A micro servo's motor needs a pinion pressed onto its 1.0 mm steel shaft, which has a straight knurl of 12 crests, 1.06 mm across, along its last 1.6 mm apart from a tapered tip. Measured from the motor's front face, the shaft ends at 2.7 mm, the bearing's nose rises to 0.7 mm, and the wheel to be driven lies between 1.2 and 1.9 mm; that wheel has 45 teeth, module 0.2, 22.5° flanks, shift −0.4 and a tip radius of 4.62 mm, stands 5.44 mm away and must turn at a fifth of the motor's speed. The pinion runs at up to about 20,500 rpm unloaded on 4.8 V and passes up to 1.4 N·mm when the motor stalls on 6 V; 300,000 are needed a year.

A fifth of the speed from 45 teeth makes this a 9-tooth pinion. With so few teeth it takes a shift of +0.4, the opposite of the wheel's, which thickens the roots.

The grip on the shaft decides the rest. The bore is 0.96 mm, so each crest of the knurl bites 0.05 mm into the wall and the torque doesn't rely on friction alone. Between bore and tooth roots there is 0.27 mm of material. Plain nylon gives at the crests, fills teeth this fine and runs quietly at speed.

The length is 1.6 mm, more than twice the wheel's 0.7 mm face. That uses the whole knurl, and the teeth cover the wheel wherever it floats. With its end level with the shaft's, the pinion starts 1.1 mm from the motor's face, clear of the nose. Moulding forms teeth and bore together, so they stay concentric.

CAD program (build123d, mm):

```python
"""Motor pinion; z = 0 is its end towards the motor, 1.1 mm from the motor's front face."""

from math import acos, cos, pi, radians, sin, tan
from build123d import *

STAGES = [(9, 45, 0.2), (9, 39, 0.25), (9, 31, 0.3), (7, 23, 0.4)]
PRESSURE_ANGLE = 22.5  # a steep flank, for stout roots
SHIFTS = [0.4, 0.45, 0.6, 0.3]  # each pinion is shifted out and its wheel in
ADDENDA = [(0.95, 1.0), (0.9, 1.05), (0.82, 1.1), (0.96, 0.91)]  # of pinion and wheel at each stage, in modules
ROOT_CLEARANCE, ROOT_ROUND, THINNING = 0.15, 0.54, 0.025  # in modules
KNURL_RISE = 0.03
KNURL_BITE = 0.05
MOTOR_SHAFT_D = 1.0
PINION_L = 1.6
PINION_BORE = MOTOR_SHAFT_D + 2 * (KNURL_RISE - KNURL_BITE)
FOOT = (Align.CENTER, Align.CENTER, Align.MIN)


def tip_radii(stage):
    """Of the pinion and of the wheel."""
    (pinion, wheel, module), (pinion_addendum, wheel_addendum) = STAGES[stage], ADDENDA[stage]
    return module * (pinion / 2 + SHIFTS[stage] + pinion_addendum), module * (wheel / 2 - SHIFTS[stage] + wheel_addendum)


def gear_outline(stage, teeth, shift, tip, first_tooth):
    """Involute spur teeth with fully rounded roots; first_tooth is the angle of one tooth's middle."""
    alpha, module = radians(PRESSURE_ANGLE), STAGES[stage][2]
    base, root = module * teeth / 2 * cos(alpha), tip - module * (sum(ADDENDA[stage]) + ROOT_CLEARANCE)
    at_base = (pi / 2 + 2 * shift * tan(alpha) - THINNING) / teeth + tan(alpha) - alpha
    start = max(base, root + module * ROOT_ROUND)
    radii = [start + (tip - start) * f for f in (0, 0.12, 0.35, 0.65, 1)]
    flank = [(r, at_base - tan(acos(base / r)) + acos(base / r)) for r in radii]
    edges = []
    for k in range(teeth):
        def at(r, angle):
            angle += radians(first_tooth) + 2 * pi * k / teeth
            return Vector(r * cos(angle), r * sin(angle))
        foot, pitch = flank[0][1], 2 * pi / teeth
        edges += [Edge.make_spline([at(r, side * a) for r, a in flank]) for side in (-1, 1)]
        edges.append(Edge.make_three_point_arc(at(tip, -flank[-1][1]), at(tip, 0), at(tip, flank[-1][1])))
        edges.append(Edge.make_three_point_arc(at(start, foot), at(root, pitch / 2), at(start, pitch - foot)))
    return Face(Wire(edges))


def pinion_outline(stage, facing):
    """A tooth points at the wheel that it drives, which lies at the angle facing."""
    return gear_outline(stage, STAGES[stage][0], SHIFTS[stage], tip_radii(stage)[0], facing)


with BuildPart() as pinion:
    extrude(pinion_outline(0, 180), PINION_L)
    Cylinder(PINION_BORE / 2, PINION_L, align=FOOT, mode=Mode.SUBTRACT)

result = pinion.part
```
